- Upper link of a robot's leg, from a driven hip to a free knee 150 mm away.
- Datum: hip axis; x toward the knee; z = 0 on the hip spacer's face, away from the spacer.
- Hip spacer: 53 mm across, 34 mm bore, six M4 threads at radius 22, at 40, 90, 140, 220, 270 and 320° from x. It can reach 70 °C.
- Knee: a steel bush, 12 mm, pressed in along z. A thrust bearing 28 mm across bears at z 15; a 16 mm washer and a nut clamp from the other side. With the leg on its stops, the lower link pushes on the knee at 22° to x, away from the hip.
- Hip torque: up to 21 N m when the leg drops onto its stops. Sideways knocks come on top.
- Links get damaged in use, so spares must be cheap and need no tooling.
- 120 a year, plus spares.

Cheap spares without tooling point to a printed link. The spacer's 70 °C rules out PETG, so I use ASA with 15% carbon fibre for stiffness, printed solid and flat.

At 21 N m the knee sees 140 N across the link. As the lower link pushes at 22°, its whole force is 140 N / sin 22° = 370 N, and 350 N of that pulls along the link. The link works as a truss, and one outer chord takes most of this: 140 N x 123 mm / 43 mm = 400 N, and with half the pull 575 N, or 6.4 MPa on 6 x 15 mm. The diagonal between the windows carries about 390 N and narrows to 3.3 mm, so it sees 7.9 MPa. That is a tenth of the filament's 78 MPa in bending. Sideways bending is harder on the link, so it keeps the full 15 mm of thickness, and its two triangular windows have 3 mm corners.

The outline runs from the spacer's 53 mm to 37 mm at the knee, which supports the thrust bearing except for 0.6 mm of its rim beside the window; the bearing's steel washer bridges that. A 33.7 mm pilot, 2 mm high, centres the link in the spacer.

Screws straight on plastic would loosen as it creeps. The six holes are therefore 6.1 mm, for bonded steel limiters that take the clamp. They also pass the torque into the print: 160 N each, and 370 N / 6 = 62 N from the knee's force, make 220 N at most, which on 6 x 15 mm is 2.4 MPa. The 31 mm bore leaves the spacer's inside open.

The model, in CadQuery:

```python
"""Rear thigh."""

import math
import cadquery as cq

THIGH = 150
LINK_T = 15
M4_LIMITER = (4.3, 6, 8, 0.8)
SPACER_D = 53
SPACER_BORE = 34
SPIGOT_H, SPIGOT_PLAY = 2, 0.3                    # the thigh's pilot in the spacer
THIGH_SCREW_R = 22
THIGH_SCREW_ANGLES = (40, 90, 140, 220, 270, 320)
THIGH_BORE, THIGH_TIP_R = 31, 18.5
THIGH_HOLE = M4_LIMITER[1] + 0.1                  # the limiters are bonded in, and carry the hip's torque into the print
THIGH_WINDOWS = [[(31.5, 19), (132, 13.5), (26, -14)], [(46, -19), (134, 12.5), (138, -13.5)]]
THIGH_WINDOW_R = 3
LINK_EDGE = 0.5
BUSH_D = 12


def polar(r, angle):
    return r * math.cos(math.radians(angle)), r * math.sin(math.radians(angle))


THIGH_SCREWS = [polar(THIGH_SCREW_R, a) for a in THIGH_SCREW_ANGLES]


def window(outline, radius):
    """Lightening window with round corners."""
    return cq.Workplane("XY").polyline(outline).close().extrude(LINK_T).edges("|Z").fillet(radius)


def link_outline(length, root, tip):
    """Two round ends on X and their tangents."""
    lean = math.degrees(math.acos((root - tip) / length))
    a, b = polar(root, lean), polar(tip, lean)
    return (
        cq.Workplane("XY")
        .moveTo(*a)
        .threePointArc((-root, 0), (a[0], -a[1]))
        .lineTo(length + b[0], -b[1])
        .threePointArc((length + tip, 0), (length + b[0], b[1]))
        .close()
    )


thigh = link_outline(THIGH, SPACER_D / 2, THIGH_TIP_R).extrude(LINK_T)
for outline in THIGH_WINDOWS:
    thigh = thigh.cut(window(outline, THIGH_WINDOW_R))
thigh = thigh.faces("|Z").edges().chamfer(LINK_EDGE)

spigot = cq.Workplane("XY").circle((SPACER_BORE - SPIGOT_PLAY) / 2).extrude(-SPIGOT_H)

result = (
    thigh.union(spigot)
    .faces(">Z").workplane(origin=(0, 0, 0))
    .hole(THIGH_BORE)
    .pushPoints(THIGH_SCREWS).hole(THIGH_HOLE)
    .pushPoints([(THIGH, 0)]).hole(BUSH_D)
)
```
